Job: connect a plant's dust extraction hose to the inside of a cleanroom robot's base.

The base has a flat round face, 34 mm across, with an M16 x 1.5 thread in its centre, 14 mm deep. A 10 mm passage leads on from there into the base. Take this face and the thread's axis as datum; the axis is horizontal. The hose has a 19 mm bore and is pushed on by hand, then held by a hose clip. A sheet-metal box is mounted later, with its wall 18 mm to one side of the axis.

Air flows at slight suction only. The part is wiped with alcohol, and a hose may be tugged by someone's foot. 300 a year.

One turned piece joins thread and hose, so there is no joint to leak. I take 303 stainless: it stands the alcohol and cuts freely on a bar lathe.

Hexagon bar of 24 mm gives the spanner flats without milling. The hexagon stays 8 mm long, with its corners turned to 27 mm, which leaves 4.5 mm to the box. Its face seats on the base.

The thread is 9 mm long behind a 3 mm relief, so it ends 2 mm short of the bottom of the tapped hole. The bore is 10 mm like the passage; a wider one would gain nothing and would thin the relief, where 1.75 mm of wall is left.

The tail is 19 mm across and 32 mm long, enough for the hose and its clip. It is plain, with a chamfer to start the hose, so the clip does the holding.

CAD program (FreeCAD, mm):

```python
"""Extraction port."""

import math

import FreeCAD as App
import Part
from FreeCAD import Vector


def turned(profile):
    """A body of revolution about z from (radius, z) corners."""
    points = [Vector(0, r, z) for r, z in profile]
    face = Part.Face(Part.makePolygon(points + points[:1]))
    return face.revolve(Vector(0, 0, 0), Vector(0, 0, 1), 360)


def stepped(steps, bore, edge):
    """The turned profile of a shaft from (diameter, from z, to z) steps, with a chamfer at each end."""
    corners = [(d / 2, z) for d, z0, z1 in steps for z in (z0, z1)]
    (r0, z0), (r1, z1) = corners[0], corners[-1]
    return [(bore / 2, z0), (r0 - edge, z0), (r0, z0 + edge), *corners[1:-1], (r1, z1 - edge), (r1 - edge, z1), (bore / 2, z1)]


PORT_HEX = 24
PORT_BORE = 10
EXTRACTION_PORT = stepped([(16, -12, -3), (13.5, -3, 0), (27, 0, 8), (19, 8, 40)], PORT_BORE, edge=1.2)


def hexagon(across, z0, z1):
    radius = across / 2 / math.cos(math.radians(30))
    points = [
        Vector(radius * math.cos(math.radians(a)), radius * math.sin(math.radians(a)), z0)
        for a in range(0, 360, 60)
    ]
    return Part.Face(Part.makePolygon(points + points[:1])).extrude(Vector(0, 0, z1 - z0))


profile = EXTRACTION_PORT
across = PORT_HEX

part = hexagon(across, profile[0][1], profile[-1][1])
part = part.common(turned(profile)).removeSplitter()

result = part
Part.show(result)
```
